This is the fixed frame of a microphone shock mount: elastic cords run from it to a floating cradle in its middle.

Measured from the centre and mid-plane:
- four double hooks of 1 mm strip, flat-backed and 9.5 mm wide, sit inside it at 0, 90, 180 and 270°. Three are held by 3 mm rivets, and the one at 0° by an M3 screw;
- that screw also pulls a 14 mm wide zinc lug onto the outside with 1300 N, permanently. The lug's seat is cast to follow the outside, hollows included, and its jaws reach over and under the frame, at least 6.7 mm apart;
- each hook pulls inward with up to 14 N;
- the cradle reaches a radius of 28.5 mm and floats. Its handles pass over and under the frame with their wire 10.8 mm from the mid-plane, and close at a radius of 63 mm; leave at least 6.5 mm above and below.

It may weigh 80 g at most. It is seen on camera, so matt black, with no rivet standing proud. 50,000 a year, at low cost.

The cords hardly load this piece; the lug does. Its 1300 N over a seat of about 14 x 4.9 mm is about 20 MPa for good, which would creep in plastic. In steel the ring would weigh 96 g. In aluminium 6063-T6 it weighs 33 g.

Cutting it from plate would waste four fifths of each disc, so an extruded profile is rolled to a hoop, butt-welded, drilled in a jig and painted. That asks for one section all round and a gentle bend: the mean radius of 52 mm is 8.7 times the 6 mm depth.

It is 110 mm across and 6.5 mm high, which leaves 7.5 mm to the handle wires above and below, and 0.2 mm in all between the lug's jaws. Two raised edges, 0.3 mm high, run round the outside. The rivet tails are spun into countersinks in the hollow between them and stay below the edges. The four holes are 3.2 mm, countersunk to 4 mm.

The model, in CadQuery:

```python
"""Ring."""

import cadquery as cq

EDGE = 0.4
RING_R, RING_H, LIP, LIP_W, LIP_FOOT = 55, 6.5, 0.3, 0.8, 1.5
RING_W = 6
RING_BORE, HOLLOW_R = RING_R - RING_W, RING_R - LIP
HOOKS = (0, 90, 180, 270)
HOOK_HOLE, HOOK_SINK = 3.2, 4


def both_sides(upper):
    """A closed outline from its upper half."""
    return [(x, -y) for x, y in upper] + upper[::-1]


def ring_face(height):
    """The upper half of the ring's outer face, from this height down into the hollow."""
    return [(RING_R, height / 2), (RING_R, RING_H / 2 - LIP_W), (HOLLOW_R, RING_H / 2 - LIP_FOOT)]


def ring_section():
    outline = both_sides([(RING_BORE, RING_H / 2), *ring_face(RING_H)])
    return cq.Sketch().polygon([*outline, outline[0]]).vertices().fillet(EDGE)


ring = cq.Workplane("XZ").placeSketch(ring_section()).revolve(360, (0, 0), (0, 1))

# The countersink starts at the hollow and stays open outwards; it only nicks the feet of the lips.
hook_hole = (
    cq.Workplane("XY")
    .polyline(
        [
            (HOLLOW_R - RING_W, 0),
            (HOLLOW_R - RING_W, HOOK_HOLE / 2),
            (HOLLOW_R - (HOOK_SINK - HOOK_HOLE) / 2, HOOK_HOLE / 2),
            (HOLLOW_R, HOOK_SINK / 2),
            (HOLLOW_R + RING_W, HOOK_SINK / 2),
            (HOLLOW_R + RING_W, 0),
        ]
    )
    .close()
    .revolve(360, (0, 0), (1, 0))
)
for angle in HOOKS:
    ring = ring.cut(hook_hole.rotate((0, 0, 0), (0, 0, 1), angle))

result = ring
```
